We need an instrument panel for three supply lines: air for a lens window, and cooling water in and out. One a year.

It fills an opening 360 mm wide and 335 mm high. Clips with M5 threads stand behind it at x = ±170, y = ±154.5 from the opening's middle.

The lines reach it from behind at x = -80, 0 and 80. Each gets a pressure gauge and, below it, a regulator or valve. The gauge has a 40 mm body, a 61 mm flange and three M3 screws on a 25.5 mm radius, evenly spaced, with one straight above its middle. Regulator and valves have an M30 neck with a nut up to 40 mm across its corners. Between gauge and valve goes a label 9 mm high.

The instruments weigh 1.1 kg together, and people pull on the valve levers. It should look tidy, as visitors see it first.

The lines' 80 mm pitch leaves 19 mm between the gauges' flanges, so each instrument can stand straight above its own line and the tubes need not cross.

I put the gauges at y = -15 and the valves at -90. Flange and nut are then at least 24 mm apart, enough for the label at -60. Holes are 41 mm for the gauges and 30.5 mm for the necks.

The sheet is 3 mm aluminium, laser-cut with 2 mm corner radii. At that thickness an M3 thread has six turns, so the gauges' nine screws go straight into the panel and need no nuts behind. Thinner sheet would lose turns.

It measures 359 × 334 mm, which leaves 0.5 mm all round in the opening. Four 5.5 mm holes near the corners match the clips. Powder coating finishes it; the nine M3 threads are plugged meanwhile, as the coat would clog them.

CAD program (FreeCAD, mm):

```python
"""Upper panel."""

import math
import FreeCAD as App
import Part
from FreeCAD import Vector

CLEARANCE = {3: 3.4, 4: 4.5, 5: 5.5, 6: 6.6, 8: 9, 12: 13.5}


def pair(half, middle=0):
    return [middle - half, middle + half]


def row(count, pitch, middle=0):
    return [middle + pitch * (k - (count - 1) / 2) for k in range(count)]


CORNER_R = 2  # corners of flat sheets


def cuts(d, xs, ys):
    return [(x, y, d) for x in xs for y in ys]


PANEL_W = 360
PANEL_H = 335
PANEL_T = 3
PANEL_EDGE = (10, 13)
THREE = row(3, 80)
TOP_GAUGE = -15
TOP_KNOB = -90
GAUGE_BOLTS = [(25.5 * math.cos(math.radians(a)), 25.5 * math.sin(math.radians(a))) for a in (90, 210, 330)]
PANEL_FIXINGS = cuts(CLEARANCE[5], pair(PANEL_W / 2 - PANEL_EDGE[0]), pair(PANEL_H / 2 - PANEL_EDGE[1]))

knobs = cuts(30.5, THREE, [TOP_KNOB])
gauges = cuts(41, THREE, [TOP_GAUGE])
taps = [(x + a, y + b, 3) for x, y, _ in gauges for a, b in GAUGE_BOLTS]  # M3 threads

w = PANEL_W - 1
h = PANEL_H - 1
sheet = Part.makeBox(w, h, PANEL_T, Vector(-w / 2, -h / 2, 0))
corners = [e for e in sheet.Edges if e.BoundBox.ZLength > PANEL_T / 2]
sheet = sheet.makeFillet(CORNER_R, corners)

holes = [Part.makeCylinder(d / 2, PANEL_T, Vector(x, y, 0)) for x, y, d in PANEL_FIXINGS + knobs + gauges + taps]

result = sheet.cut(holes)
Part.show(result)
```
